- The part is the fixed journal for the idler bearing of a robot joint.
- Measure from the bearing's outer face, inward.
- Bearing: 5 x 16 x 5 mm; its inner ring is 8.5 mm across outside, with a shield beyond that.
- A flat aluminium plate faces it, 8.2 mm in, with an M3 thread on the axis.
- From outside come an M3 screw and a washer, 7 mm across. They must hold the inner ring tight without side play.
- 10 N across the axis, with slow swings of up to 145°.
- It has to slide out by hand once the screw is undone.
- Dry room; six pieces a year.

The screw should squeeze the bearing's inner ring, not just the sleeve. So the journal starts 0.2 mm inside the bearing's outer face: the washer meets the ring first and presses it on the collar.

The collar runs from 5 mm to the plate at 8.2 mm. It is 8 mm across, a quarter of a millimetre inside the ring's edge all round, so it can't rub on the shield. The journal is 4.99 mm, a sliding fit in the 5 mm bore. A 3.2 mm hole clears the screw by 0.1 mm all round and leaves a 0.9 mm wall. That is enough without the screw's support: 10 N at the bearing's middle, 2.5 mm from the shoulder, makes 25 N mm, and on the journal's section modulus of 10 mm³ that is 2.5 N/mm², where 6061-T6 yields at about 275.

Journal, shoulder and bore are turned in one chucking and so run true to each other. Aluminium 6061 cuts cleanly at this size. The outer ends have 0.3 mm chamfers to lead in.

CAD program (build123d, mm):

```python
"""Pivot sleeve. z = 0 at the 625 bearing's outer face; the journal ends short of it, so that the screw clamps the inner ring."""

from collections import namedtuple
from build123d import *

MID_SHEET = 4
PLAY = 0.2  # from the bearing's outer face in to the journal's end
CLEAR = {2: 2.2, 2.5: 2.7, 3: 3.2, 4: 4.5}  # clearance holes
LEAD_IN = 0.3
PRESS = 0.01
Servo = namedtuple("Servo", "length width lugs lug_t pitch across lug_screw up down axis collar collar_h spline teeth screw face disc disc_t circle disc_screw")
STANDARD = Servo(40.4, 20, 53.4, 2.5, 48, 10, 3, 10, 26.7, 10.2, 13, 1.6, 5.9, 25, 3, 16.6, 24, 2.5, 17, 2.5)  # standard size, 48 x 10 lug holes
B625 = (5, 16, 5, 8.5)
SPAN = 55.5  # inside every fork: from a disc to the idler bearing's far face
SLEEVE_L, SLEEVE_COLLAR = SPAN - STANDARD.face - STANDARD.down - MID_SHEET, 8


def revolved(profile):
    """A turned piece from its half section (radius, z)."""
    with BuildPart() as piece:
        with BuildSketch(Plane.XZ):
            Polygon(*profile, align=None)
        revolve(axis=Axis.Z)
    return piece.part


b, journal, collar, e = CLEAR[3] / 2, (B625[0] - PRESS) / 2, SLEEVE_COLLAR / 2, LEAD_IN

result = revolved([(b, PLAY), (journal - e, PLAY), (journal, PLAY + e), (journal, B625[2]), (collar, B625[2]), (collar, SLEEVE_L - e), (collar - e, SLEEVE_L), (b, SLEEVE_L)])
```
